Inside the generator's sheet-metal frame, this wall holds the rear of the stator core. Sizes are from the shaft's axis, x toward the terminal box, y up.

It fills the frame: x ±460, floor at y -470, and a roof that slopes from y 148 at the sides to 453 at x ±237. Cooling air has to get past the core.

The core is pressed in from the rear. Its front part, 740.2 mm in diameter, must pass freely; its rear seat is 742.2 and has to sit tight. The air gap is 3 mm, and the torque 2550 N·m, shared with a wall in front.

Four main leads, 22.5 thick and 28 apart, pass in a column at x 410, centred on y -215, with 451 A in each phase. The cleat that holds them takes two M6 screws at x 440, y -187 and -243. Two thinner looms pass near x 410, between y 24 and 75. Rubber edging takes 2 mm all round an opening. We need 40 a year.

This is a bulkhead with one accurate bore. It is laser-cut from 25 mm S235 to the frame's inside, so it can be welded to sides, roof and floor. The bore is finished to 742 mm only after that, because the air gap is 3 mm and the core's grip comes from 0.2 mm of interference. A 2 mm lead-in on the rear side starts the core, whose front part passes with 0.9 mm to spare all round.

The main leads share one upright slot, 130 × 36 mm. In separate holes, each phase's 451 A would heat the steel around it; together their fields nearly cancel. With the edging in, 4.7 mm stay free beside the leads. Two M6 threads next to the slot hold the cleat.

A second slot of the same size, centred at y 16, takes the looms. It leaves 21 mm of steel to the bore, the least anywhere round it. Both slots are repeated on the other side. Two 130 mm holes in the lower corners let cooling air past the core.

The model, in OpenSCAD:

```openscad
// Rear ring.

$fn = 96;

GEN_SHAFT_H = 500;
GEN_HALF_W = 465;
GEN_TOP = 458;
GEN_ROOF_HALF = 240;
GEN_EAVES = 150;
SKIN_T = 5;
RAIL_T = 30;
RING_T = 25;
GEN_BOTTOM = RAIL_T - GEN_SHAFT_H;
STATOR_D = 740;
REAR_SEAT_D = STATOR_D + 2;
RING_LEAD = 2;
LEAD_SLOT = [130, 36];
MAIN_LEAD_Y = -215;
LEAD_WAY = [410, 16];
MAIN_LEAD_PITCH = 28;
CLEAT_FOOT_X = 30;
eps = 0.01;

function both(size) = [-size / 2, size / 2];

CLEAT_FEET = [for (y = both(2 * MAIN_LEAD_PITCH)) [CLEAT_FOOT_X, y]];
CLEAT_TAPS = [for (p = CLEAT_FEET) [LEAD_WAY[0] + p[0], MAIN_LEAD_Y + p[1]]];

// Cylinders at places, from start to end along Z, overlapping both faces.
module holes(places, d, start, end) {
    for (p = places)
        translate([p[0], p[1], start - eps])
            cylinder(d = d, h = end - start + 2 * eps);
}

// A bore along Z from its mouth down to its floor, with a lead-in.
module seat(d, mouth, floor_z, lead = 1) {
    rotate_extrude($fn = 360)
        polygon([
            [0, floor_z - eps],
            [d / 2, floor_z - eps],
            [d / 2, mouth - lead],
            [d / 2 + lead, mouth],
            [d / 2 + lead, mouth + eps],
            [0, mouth + eps]
        ]);
}

// A slot along Y, by its overall length and width.
module slot(size) {
    hull()
        for (y = both(size[0] - size[1]))
            translate([0, y])
                circle(d = size[1]);
}

module frame_inside() {
    side = GEN_HALF_W - SKIN_T;
    eaves = GEN_EAVES - 2;
    roof_half = GEN_ROOF_HALF - 3;
    top = GEN_TOP - SKIN_T;
    corner = 10;
    slope = atan2(top - eaves, side - roof_half);

    hull() {
        polygon([
            [side, GEN_BOTTOM],
            [side, eaves],
            [-side, eaves],
            [-side, GEN_BOTTOM]
        ]);
        for (x = both(2 * (roof_half - corner * tan(slope / 2))))
            translate([x, top - corner])
                circle(r = corner);
    }
}

// Holds the stator core, which comes in from +Z; the cooling air passes its corners
module frame_ring(bore, lead_ways) {
    difference() {
        linear_extrude(RING_T)
            frame_inside();
        seat(bore, RING_T, 0, lead = RING_LEAD);
        holes([for (x = both(720)) [x, -365]], 130, 0, RING_T);
        for (x = both(2 * LEAD_WAY[0]), y = lead_ways)
            translate([x, y, -eps])
                linear_extrude(RING_T + 2 * eps)
                    slot(LEAD_SLOT);
    }
}

module rear_ring_blank() {
    frame_ring(REAR_SEAT_D, [LEAD_WAY[1], MAIN_LEAD_Y]);
}

difference() {
    rear_ring_blank();
    holes(CLEAT_TAPS, 6, 0, RING_T);
}
```
